A vacuum cleaner's dust bin is closed by a lid that also clamps the filter and carries the dirt separator; the user twists it one way to empty the bin and the other way to free the separator. Below the underside of the fan housing's ring, the lid has 37 mm of height and 92 mm of diameter. The bin's 88.9 mm rim has lugs at 29.5 to 31.5 mm, the separator's 88.4 mm flange has lugs at 26.1 to 28.1, and each pair is 6 and 9 mm wide, on opposite sides, 18 degrees off the front-to-rear line in opposite senses. The 88.4 mm filter's top is at 6.7 mm under a 2 mm foam ring, another foam ring, 50/40 x 5 mm, seals upward to a face 1.8 mm above the datum, and a 10 mm wide catch drops 3.4 mm in at the rear. Suction is 18.5 kPa; 200,000 a year.

One slot on each side serves both twists. It has a single entry and two branches, the lower for the bin's lug and the upper, on the other side, for the separator's. Turning the lid to open the bin therefore turns the separator tight. Each branch has a ramp that draws the foam together, a 0.25 mm pip to click over and a square seat. As the lugs differ in width, the parts fit one way only.

Foam sealing sets the heights. A ledge at 5.3 mm leaves 1.4 for the 2 mm ring, and a seat at 1.7, sunk 1.3 into the top, leaves 3.5 for the 5 mm one: 30% squeeze in both.

The lid is moulded in ABS, with a 2 mm top and a skirt that is 1.4 at its hem, all the diameter allows. Two slides form the slots. A notch 10.8 mm wide takes the catch.

CAD program (CadQuery, mm):

```python
"""Lid."""

from math import radians, sin
import cadquery as cq

WALL, DRAFT, PLAY = 2, 0.6, 0.2
BODY_R = 46
CATCH_Y = 41
LID_TOP = -0.4
LID_HEM = -36.7
BIN_RIM = -37
BIN_LIP = -29.5
TWIST, BAYONETS = 18, ((-1, 6), (1, 9))  # side and width of each lug: they differ, so that the lid fits one way only
BAYONET_X = (BODY_R - 1) * sin(radians(TWIST))
GASKET_GAP = 1.4
LID_SEAT = -1.7
CYCLONE_TOP = BIN_LIP + GASKET_GAP + WALL
FILTER_Z = CYCLONE_TOP + GASKET_GAP
FILTER_H = 18
FILTER_SEAT = FILTER_Z + FILTER_H + GASKET_GAP


def block(x, y, z):
    """A box about the YZ plane, x to either side, that narrows downwards from the start to the end of z."""
    return (
        cq.Workplane("YX", origin=(0, sum(y) / 2, z[0]))
        .rect(y[1] - y[0], 2 * x)
        .extrude(z[0] - z[1], taper=DRAFT)
    )


def lid_slot(side, width):
    """One entry with two branches, the lower for the bin and the upper for the separator, so that opening the bin turns the separator tight.
    Each has a ramp that draws the gaskets up, a pip, and a square seat."""
    entry, near, far = width / 2 + 0.8, BAYONET_X - width / 2 - PLAY, BAYONET_X + width / 2 + 0.1

    def branch(s, z):
        profile = ((entry, -1.1), (near - 0.8, 0.25), (near - 0.3, 0.25), (near, 0), (far, 0), (far, WALL + 0.5))
        return [(s * u, z + v) for u, v in profile]

    low, high = branch(-side, BIN_LIP - WALL), branch(side, CYCLONE_TOP - WALL)
    points = [
        (-side * entry, BIN_RIM - 1),
        *low,
        (-side * entry, low[-1][1]),
        (-side * entry, high[-1][1]),
        *high[::-1],
        (side * entry, BIN_RIM - 1),
    ]
    return cq.Workplane("XZ", origin=(0, side * 38, 0)).polyline(points).close().extrude(-side * 35)


r, under, seat = BODY_R, LID_TOP - WALL, FILTER_SEAT
lid = (
    cq.Workplane("XZ")
    .polyline([
        (19, LID_SEAT), (25.4, LID_SEAT), (26.7, LID_TOP), (r - 0.35, LID_TOP), (r, LID_HEM), (r - 1.4, LID_HEM),
        (r - 1.73, seat), (r - 4.2, seat), (r - 4.25, under), (27.5, under), (26.2, LID_SEAT - WALL), (19, LID_SEAT - WALL),
    ])
    .close()
    .revolve(360, (0, 0, 0), (0, 1, 0))
    .faces(">Z")
    .edges(cq.selectors.RadiusNthSelector(-1))
    .fillet(0.8)
)
lid = lid.union(block(7.4, (CATCH_Y - 3.7, r - 3), (under, seat)))  # notch for the catch
lid = lid.cut(block(5.4, (CATCH_Y - 1.7, 50), (LID_TOP, -3.8)))
for side, width in BAYONETS:
    lid = lid.cut(lid_slot(side, width))

result = lid
```
